This part ties a spraying drone's two side beams together at each end and carries two rotor arms. Datum: frame centre, x outward along the beams, y across, z up.

- Side beams: 25 wide, 55 high, at y = ±165, ending at x = 196; vertical M5 bolts at x = 164 and 184.
- Arm seats: 48 wide, 58 high, on flat faces through (246, ±197, 0), turned 45° outward, then tilted up 10° about y. Four M5 at ±14 across, ±19 high, the pattern rolled 8.5° so that its top leans away from the centre line; 31 mm cable way. Up to 150 N·m of bending each.
- Legs and covers: faces at z = ±32, M5 at (240, ±143) and (220, ±197).
- Load cell: M4 at x = 234 and 246, y = 0, z = 32.
- Shells: against x = 268, 3.5 mm screws at y = ±65, z = ±16; cable ports 36 across at y = 0 and ±106.

At the tail, top and bottom change places. We need 40,000 a year, for use in chemical spray.

Two arm faces at compound angles, two beam joints and a cable passage in one piece call for a casting. At 40,000 a year that is an A380 die casting, powder-coated against the spray.

It is a channel open toward the frame's centre, so one straight pull forms the room for the cables. The web is 4 mm and the flanges start at 3 mm, thickening toward the web with the draft. Each end becomes a fork, milled to 55 mm over raised lands, that grips the side beam above and below.

The arm pads are 7 mm thick to hold M5 threads. Bending tips a seat about its upper edge, 48 mm from the lower screws, so each of those two carries about 150 / 0.048 / 2 = 1.6 kN. Local pads about 7.5 mm deep carry the flange threads.

Both flanges are tapped at the corners, so the same piece turned over serves the tail. Only the flanges, the forks and the arm pads' cable ways are milled; the pads' faces stay as cast.

The model, in CadQuery:

```python
"""Crossbeam."""

import cadquery as cq

SIDES = (-1, 1)  # right, left
PITCH = {4: 0.7, 5: 0.8}  # ISO 261: coarse
CLEAR = {4: 4.5, 5: 5.5}  # ISO 273 medium
FRAME_SLOPE = 10
BEAM_Y = 165
BEAM_END = 196
BEAM_H = 55
BEAM_BOLTS = [(164, BEAM_Y), (184, BEAM_Y)]
FLANGE_PAD = 7.5  # the crossbeam's flanges where they are tapped
CORNER_SCREWS = [(240, 143), (220, 197)]
WEB_X, WEB, CROSS_MOUTH, CROSS_TIP, CROSS_TOP = 268, 4, 228, 155, 32
WEB_SCREWS = [(y, z) for y in (-65, 65) for z in (-16, 16)]
PORT_Y, PORT_D = 106, 36  # cable ports in the web
PAD_X, PAD_Y, PAD_WALL = 246, 197, 7
ARM_SWEEP = 45
FOLD_ROLL = 8.5
THROAT = 31
SEAT_SCREWS = [(y, z) for y in (-14, 14) for z in (-19, 19)]
CELL_SCREWS = (50, 62)
FRONT_CELL_X = 184


def arm_pad(side):
    """The plane of an arm's pad, facing out of the crossbeam."""
    return cq.Plane(
        cq.Location((PAD_X, side * PAD_Y, 0))
        * cq.Location((0, 0, 0), (0, 1, 0), -FRAME_SLOPE)
        * cq.Location((0, 0, 0), (0, 0, 1), side * ARM_SWEEP)
        * cq.Location((0, 0, 0), (1, 0, 0), 90 - side * (90 + FOLD_ROLL))
        * cq.Location(cq.Plane.named("YZ"))
    )


PADS = {side: arm_pad(side) for side in SIDES}


def both_sides(points):
    return [(x, side * y) for x, y in points for side in SIDES]


def inward(x):
    """A workplane across the crossbeam at x that looks toward the frame's centre."""
    return cq.Workplane(cq.Plane((x, 0, 0), (0, 1, 0), (-1, 0, 0)))


def trimmed(body, pad=0):
    """Cuts a body off at both arm pads, or at a depth of pad below them."""
    for side in SIDES:
        body = body.cut(cq.Workplane(PADS[side]).workplane(offset=-pad).rect(400, 400).extrude(200))
    return body


def land(y, up, tip, web):
    """A thickening under a flange; tip and web give its half width and its inner face's height at either end."""
    def corners(half, z):
        return [(y - half, up * z), (y + half, up * z), (y + half, up * 30), (y - half, up * 30)]

    return (
        cq.Workplane("YZ", origin=(CROSS_TIP, 0, 0))
        .polyline(corners(*tip)).close()
        .workplane(offset=WEB_X - 2 - CROSS_TIP)
        .polyline(corners(*web)).close()
        .loft(ruled=True)
    )


def tapped(plane, points, d, depth):
    """Threaded holes down from a plane; under the thread the tap drill runs on for three pitches."""
    r, core, end = d / 2, d / 2 - PITCH[d] / 2, depth + 3 * PITCH[d]
    tool = (
        cq.Workplane("XZ")
        .polyline([(0, 1), (r, 1), (r, -depth), (core, -depth), (core, -end), (0, -end - 0.6 * core)])
        .close()
        .revolve(360, (0, 0, 0), (0, 1, 0))
        .val()
    )
    return cq.Workplane(plane).pushPoints(points).eachpoint(lambda loc: tool.moved(loc), True)


EDGE_BREAK = 0.5
CROSS_PLAN = [(CROSS_MOUTH, 92), (190, 152), (CROSS_TIP, 154), (CROSS_TIP, 184), (222, 224), (WEB_X + 10, 226)]


def plan(half):
    """The crossbeam's plan, half high to either side of the middle."""
    corners = [(x, -y) for x, y in CROSS_PLAN] + CROSS_PLAN[::-1]
    sketch = cq.Sketch().polygon(corners + corners[:1]).vertices().fillet(6)
    return cq.Workplane("XY", origin=(0, 0, -half)).placeSketch(sketch).extrude(2 * half)


def channel(half, web, pad):
    """The crossbeam's outside or its room: half high at the tips, with draft toward the web, and cut off by both arm pads."""
    x0 = CROSS_TIP - 5
    body = (
        cq.Workplane("YZ", origin=(x0, 0, 0))
        .placeSketch(cq.Sketch().rect(480, 2 * half).vertices().fillet(4))
        .extrude(WEB_X - web - x0, taper=0.7)
        .faces(">X").edges().fillet(2)
    )
    return trimmed(body, pad)


def crossbeam_casting():
    """A channel that opens toward the frame's centre; each end is an arm's pad and a fork for a side beam."""
    outside = channel(CROSS_TOP + 1.8, 0, 0)
    beam = outside.cut(channel(BEAM_H / 2 + 1.5, WEB, PAD_WALL))
    # ribs
    beam = beam.union(
        inward(WEB_X - 1).pushPoints([(-48, 0), (48, 0)]).rect(3.6, 60)
        .extrude(WEB_X - 1 - CROSS_MOUTH - 8, taper=1.5)
    )
    # lands for the side beam
    for side in SIDES:
        for up in SIDES:
            beam = beam.union(land(side * (BEAM_Y - 2), up, (5.5, BEAM_H / 2 - 0.2), (7.5, BEAM_H / 2 - 1.7)))
    # pads for the threads
    inner = CROSS_TOP - FLANGE_PAD
    for y, up in [(0, 1)] + [(side * y, up) for _, y in CORNER_SCREWS for side in SIDES for up in SIDES]:
        beam = beam.union(land(y, up, (4.4, inner + 1.2), (5.9, inner - 0.3)))
    beam = beam.intersect(outside).intersect(plan(40))
    ports = inward(WEB_X + 1).pushPoints([(-PORT_Y, 0), (0, 0), (PORT_Y, 0)]).circle(PORT_D / 2).extrude(WEB + 2, taper=2)
    screws = inward(WEB_X + 1).pushPoints(WEB_SCREWS).circle(CLEAR[4] / 2).extrude(WEB + 2, taper=2)
    return beam.cut(ports).cut(screws)


# The crossbeam's plan from one finished flange to the other, cut off by both arm pads.
faced = trimmed(plan(CROSS_TOP)).faces("|Z").edges().chamfer(EDGE_BREAK)

beam = crossbeam_casting().intersect(faced)
for side in SIDES:
    length = BEAM_END + 0.5 - (CROSS_TIP - 1)
    beam = beam.cut(
        cq.Workplane("XY", origin=(CROSS_TIP - 1 + length / 2, side * BEAM_Y, 0)).box(length, 28, BEAM_H)
    )
    beam = beam.cut(
        cq.Workplane(PADS[side]).workplane(offset=1).circle(THROAT / 2).extrude(-(PAD_WALL + 3))
    )
    beam = beam.cut(tapped(PADS[side], SEAT_SCREWS, 5, PAD_WALL + 2))

beam = beam.cut(
    cq.Workplane("XY").pushPoints(both_sides(BEAM_BOLTS)).circle(CLEAR[5] / 2).extrude(CROSS_TOP + 1, both=True)
)
for up in SIDES:
    flange = cq.Plane((0, 0, up * CROSS_TOP), (1, 0, 0), (0, 0, up))
    beam = beam.cut(tapped(flange, both_sides(CORNER_SCREWS), 5, FLANGE_PAD + 2.5))
top = cq.Plane((0, 0, CROSS_TOP), (1, 0, 0), (0, 0, 1))
beam = beam.cut(tapped(top, [(FRONT_CELL_X + x, 0) for x in CELL_SCREWS], 4, FLANGE_PAD + 2.5))

result = beam
```
